Background: a 130-size motor in a toy car drives the axle through one pair of spur gears. You design the small gear on the motor's shaft. All distances are from the motor's front face.

- Shaft: plain, 2 mm, ending at 10 mm. A boss round it ends at 1.7 mm.
- Large gear: 56 teeth, module 0.5, 20°, no shift, teeth thinned by 0.1 mm for backlash. Its teeth lie from 8.7 to 10.2 mm, and the centres are 16.65 mm apart.
- Play can move the large gear 0.5 mm outward and the pinion 0.45 mm inward. The whole tooth face must stay in mesh.
- Reduction between 5 and 6 to 1.
- Stall torque 1.5 mN m; up to 5,300 rpm, dry.
- A wheel turns beyond 17.7 mm.
- Pressed on by hand, at a depth that sets itself.
- Yearly need: 100,000.

Ten teeth give 5.6 to 1. So few teeth are weak at the root, and a profile shift of 0.3 thickens them and brings the pair to its 16.65 mm centres. In acetal the pinion runs dry; the tooth force at stall is only 1.5/2.5 = 0.6 N.

The large gear's face ends at 10.2 mm, beyond the end of the shaft, so the pinion needs a closed, solid end. It is 6.5 mm long with a bore 4.5 mm deep. The shaft bottoms in the bore, which puts the pinion from 5.5 to 12 mm. That is 1.8 mm past the gear, and 0.85 mm once all the play is taken up.

The bore is 1.9 mm, 0.1 mm tight. Five flutes divide it into lands that crush locally, so the thin hub is not stretched all round and split. A cone at the mouth guides the shaft in.

The part in build123d (millimetres):

```python
"""Pinion. The closed outer end is at z = 0."""

import math
from build123d import *

PRESS_D = 1.9                   # across the lands, for the 2 mm motor shaft
LEAD_IN = 0.3
MODULE, PRESSURE_ANGLE = 0.5, 20
PINION_TEETH, PINION_SHIFT = 10, 0.3
PINION_L = 6.5                  # reaches 1.8 past the gear's teeth, not flush with them
PINION_FLUTES, FLUTE_R, FLUTE_DEPTH = 5, 0.45, 0.15     # the lands between them crush, so the hub is not split
PINION_BORE_DEPTH = 4.5         # the motor shaft bottoms in it
TOP = (Align.CENTER, Align.CENTER, Align.MAX)


def polar(radius, radians):
    return radius * math.cos(radians), radius * math.sin(radians)


def gear_outline(teeth, shift=0.0, thinning=0.0):
    """Involute teeth with round roots; one tooth points along +x."""
    pressure = math.radians(PRESSURE_ANGLE)
    pitch_r = MODULE * teeth / 2
    base_r = pitch_r * math.cos(pressure)
    tip_r, root_r = pitch_r + MODULE * (1 + shift), pitch_r - MODULE * (1.25 - shift)
    foot_r = max(base_r, root_r + 0.25 * MODULE)
    at_base = (math.pi / 2 + 2 * shift * math.tan(pressure) - thinning / MODULE) / teeth + math.tan(pressure) - pressure
    radii = [foot_r + (tip_r - foot_r) * k / 4 for k in range(5)]
    flank = [(r, at_base - math.tan(math.acos(base_r / r)) + math.acos(base_r / r)) for r in radii]
    step = 2 * math.pi / teeth
    with BuildLine() as tooth:
        rising = Spline([polar(r, -a) for r, a in flank])
        falling = Spline([polar(r, a) for r, a in reversed(flank)])
        ThreePointArc(rising @ 1, (tip_r, 0), falling @ 0)
        ThreePointArc(falling @ 1, polar(root_r, step / 2), polar(foot_r, step - flank[0][1]))
    with BuildSketch() as outline:
        with BuildLine():
            add([edge.rotate(Axis.Z, k * 360 / teeth) for k in range(teeth) for edge in tooth.edges()])
        make_face()
    return outline.sketch


teeth = gear_outline(PINION_TEETH, PINION_SHIFT)
with BuildPart() as pinion:
    extrude(teeth, PINION_L, dir=(0, 0, 1))
    with BuildSketch(Plane.XY.offset(PINION_L)):
        Circle(PRESS_D / 2)
        with PolarLocations(PRESS_D / 2 + FLUTE_DEPTH - FLUTE_R, PINION_FLUTES, start_angle=180):
            Circle(FLUTE_R)
    extrude(amount=-PINION_BORE_DEPTH, mode=Mode.SUBTRACT)
    with Locations((0, 0, PINION_L)):
        Cone(PRESS_D / 2 - LEAD_IN, PRESS_D / 2 + LEAD_IN, 2 * LEAD_IN, align=TOP, mode=Mode.SUBTRACT)

result = pinion.part
```
